A vane drive needs a fixed block that splits its round chamber in two and ends the swing at exactly 180°. Take the chamber's centre as datum, with the block on the +x side.

The chamber is Ø37 x 26, and the Ø15 hub turns inside it. At each end of the swing the vane lies along y, with its bumpers standing 3.25 from its middle plane. The vane joins the hub with a 6.5 mm radius. Two Ø4 pins run the full height at radius 12.5, ±55°. Air enters through the chamber wall at ±49°, at mid-height, and must reach the vane's flank even when the vane is on its stop. A closed rubber frame, 2.3 wide with an opening of 8 x 23, lies round the block in the plane y = 0 and touches hub, wall and both ends.

Loads are 2.1 N m at 7 bar and hits of 0.02 J. The air is dry and the seals are greased. 200 a year.

Acetal suits a block that stands beside a turning hub and takes small hits, and it mills cleanly from plate, so no mould is needed.

It is a half ring from radius 7.7 to 18.35, 25.75 high. That leaves 0.2 mm to the hub and 0.15 mm to the wall, and the rubber frame closes these gaps. The two stop faces lie at x = 3.25, where the bumpers meet them after 180°. Their inner corners are rounded to 6 mm to clear the vane's root.

The frame's groove is 3.2 wide and leaves a core of 8 x 23, so the 2.3 mm rubber has room to spread. On the back, two channels 5 high and 2.35 deep lead from the air inlets to the stop faces, and end well short of the groove. The pin holes are 0.03 loose and countersunk below, so the block drops over standing pins.

CAD program (CadQuery, mm):

```python
"""Stopper. Divides the chamber and ends the swing; a channel leads each port to one of its faces."""

from math import cos, radians, sin
import cadquery as cq

EDGE = 0.5
SLIP = 0.03
CHAMBER_D, CHAMBER_H = 37, 26
HUB_D = 15
VANE_T = 3.5
RUBBER_T = 1.5
JACKET_T = 1
PAD_T = 0.5
STOP_FACE = VANE_T / 2 + JACKET_T + PAD_T
STOP_IN_R, STOP_OUT_R, STOP_H, STOP_CORNER_R = HUB_D / 2 + 0.2, CHAMBER_D / 2 - 0.15, CHAMBER_H - 0.25, 6
STOP_PIN = 4
STOP_PIN_R = 12.5
STOP_PIN_ANGLES = (-55, 55)
FRAME_GROOVE_W = 3.2
CHANNEL_R, CHANNEL_W, CHANNEL_CUTTER, CHANNEL_FROM, CHANNEL_TO = 16, 5, 20, 45, 100


def polar(r, angle):
    return r * cos(radians(angle)), r * sin(radians(angle))


def around(r, angles):
    return [polar(r, a) for a in angles]


def underside(z):
    return cq.Plane(origin=(0, 0, z), xDir=(1, 0, 0), normal=(0, 0, -1))


def stopper_body():
    ring = cq.Workplane("XY").circle(STOP_OUT_R).circle(STOP_IN_R).extrude(STOP_H / 2, both=True)
    keep = cq.Workplane("YZ").workplane(offset=STOP_FACE).rect(2 * CHAMBER_D, 2 * CHAMBER_H).extrude(CHAMBER_D)
    return (
        ring.intersect(keep)
        .edges("|Z and <X")
        .filter(lambda e: abs(e.Center().y) < STOP_IN_R)
        .fillet(STOP_CORNER_R)
    )


def frame_section(grow):
    """The section of the chamber on +x, grown all round."""
    return (
        cq.Workplane("XZ")
        .center((HUB_D + CHAMBER_D) / 4, 0)
        .rect((CHAMBER_D - HUB_D) / 2 + 2 * grow, CHAMBER_H + 2 * grow)
        .extrude(FRAME_GROOVE_W / 2, both=True)
    )


def channel():
    outer_r = CHANNEL_R + CHANNEL_CUTTER
    middle = (CHANNEL_FROM + CHANNEL_TO) / 2
    x, y = polar(CHANNEL_R + CHANNEL_CUTTER / 2, CHANNEL_FROM)
    dx, dy = polar(CHANNEL_CUTTER / 2, CHANNEL_FROM - 90)
    return (
        cq.Workplane("XY")
        .moveTo(*polar(CHANNEL_R, CHANNEL_FROM))
        .threePointArc(polar(CHANNEL_R, middle), polar(CHANNEL_R, CHANNEL_TO))
        .lineTo(*polar(outer_r, CHANNEL_TO))
        .threePointArc(polar(outer_r, middle), polar(outer_r, CHANNEL_FROM))
        .threePointArc((x + dx, y + dy), polar(CHANNEL_R, CHANNEL_FROM))
        .close()
        .extrude(CHANNEL_W / 2, both=True)
    )


stopper = (
    stopper_body()
    .cut(frame_section(1).cut(frame_section(-RUBBER_T)))
    .copyWorkplane(cq.Workplane(underside(-STOP_H / 2)))
    .pushPoints(around(STOP_PIN_R, STOP_PIN_ANGLES))
    .cskHole(STOP_PIN + SLIP, STOP_PIN + 2 * EDGE, 90)
    .cut(channel())
    .cut(channel().mirror("XZ"))
)

result = stopper
```
